When a tube is pushed into a gripper, its cap presses a small seat, and this piece carries that movement to two 3 mm guide pins. Take z = 0 at the pins' shoulders, forward positive. The pins stand at (21, -1.5) and (-21, 1.5) and end in spigots 2.03 across, 5 long; a 4 mm spring round each presses on this piece. The seat has a slot 3.65 wide and 1 deep along x, rests at z = 10.5 on the axis, must not turn, and is held by an M2 screw. Two rockers swing alongside, the right one beyond y = 1.55 and the left one beyond y = -1.55. Above z = -1 they leave 5.7 mm free round the axis. The jaws' 3 mm pins run in them and reach further in, to y = 1 on the right and y = -1 on the left, at z = -1 to 2 and x = ±4.5 to ±20.5. The jaws pass over at z = 6.7, leaving about 8 mm free round the axis. After 1.5 mm of travel the piece lands on two stops at x = ±9 to ±15.5 with up to 30 N, while a 5 mm rod end may stand 0.3 mm above their level. It spins and gets wet. 300 a year.

The only way between the rockers is a thin upright bar, 2 mm thick and 6 high. Because the pins stand 1.5 mm off the centreline on opposite sides, the bar runs at a slight angle that leads it away from each rocker, and it clears the ends of the jaws' pins by 0.3 mm.

A 5 mm stem rises from its middle to the seat. Two flats, 3.6 apart, fit the seat's slot and stop it turning, and the end is tapped M2. Underneath, a relief 14 wide and 0.8 deep clears the rod's end by 0.5 mm, but leaves full height where the bar lands on the stops. 15 N a side, 6.5 mm out from the stem, bends it with only about 11 MPa.

It is milled from 7075, which keeps the sprung mass small, and anodised against damp. Bosses 4.6 across seat the springs and have 2.1 holes for the spigots, with room for retaining compound; the pins' shoulders set the height.

The model, in OpenSCAD:

```openscad
// Cap feeler. A bar between the rockers, and a stem for the cap seat. The pins' shoulders lie at z = 22 here.

$fn = 96;
eps = 0.01;

PITCH = [[2, 0.4], [2.5, 0.45], [3, 0.5], [4, 0.7], [5, 0.8], [6, 1]];  // ISO 261 coarse
FEELER_PIN_AT = [21, -1.5];
FEELER_BOSS_D = 4.6;
SPIGOT_LEAD = 0.2;
BAR_SPIGOT_HOLE = 2.1;
// the bar between the rockers
FEELER_Z = 22;
FEELER_H = 6;
FEELER_T = 2;
FEELER_R = 1.6;
FEELER_STEM_D = 5;
FEELER_TOP = 32.5;
// the stem's end carries and clocks the seat
FEELER_FLATS = 3.6;
FEELER_FLATS_H = 1.3;
FEELER_TAP = 4.5;
// over the push rod
FEELER_RELIEF_W = 14;
FEELER_RELIEF_H = 0.8;
FEELER_PINS = [for (side = [1, -1]) side * FEELER_PIN_AT];

function core(m) = m - lookup(m, PITCH);
function drilled_depth(m, depth) = depth + 2 * lookup(m, PITCH);

// Goes down from z = 0.
module hole(d, depth, lead = 0) {
    translate([0, 0, -depth])
        cylinder(d = d, h = depth + eps);
    if (lead > 0)
        translate([0, 0, -lead])
            cylinder(r1 = d / 2, r2 = d / 2 + lead + eps, h = lead + eps);
}

module blind_thread(m, depth) {
    hole(m, depth);
    hole(core(m), drilled_depth(m, depth));
}

module plan() {
    offset(r = -FEELER_R) offset(delta = FEELER_R) {
        rotate(atan2(FEELER_PIN_AT.y, FEELER_PIN_AT.x))
            square([2 * norm(FEELER_PIN_AT), FEELER_T], center = true);
        circle(d = FEELER_STEM_D);
        for (p = FEELER_PINS)
            translate(p) circle(d = FEELER_BOSS_D);
    }
}

module flats() {
    translate([0, 0, FEELER_TOP - FEELER_FLATS_H])
        linear_extrude(FEELER_FLATS_H + eps)
            difference() {
                circle(r = FEELER_STEM_D);
                square([2 * FEELER_STEM_D + 2 * eps, FEELER_FLATS], center = true);
            }
}

module feeler() {
    difference() {
        union() {
            translate([0, 0, FEELER_Z])
                linear_extrude(FEELER_H) plan();
            translate([0, 0, FEELER_Z])
                cylinder(d = FEELER_STEM_D, h = FEELER_TOP - FEELER_Z);
        }
        flats();
        translate([0, 0, FEELER_TOP])
            blind_thread(2, FEELER_TAP);
        translate([-FEELER_RELIEF_W / 2, -FEELER_RELIEF_W / 2, FEELER_Z - eps])
            cube([FEELER_RELIEF_W, FEELER_RELIEF_W, FEELER_RELIEF_H + eps]);
        for (p = FEELER_PINS)
            translate([p.x, p.y, FEELER_Z])
                rotate([180, 0, 0])
                    hole(BAR_SPIGOT_HOLE, FEELER_H + eps, SPIGOT_LEAD);
    }
}

feeler();
```
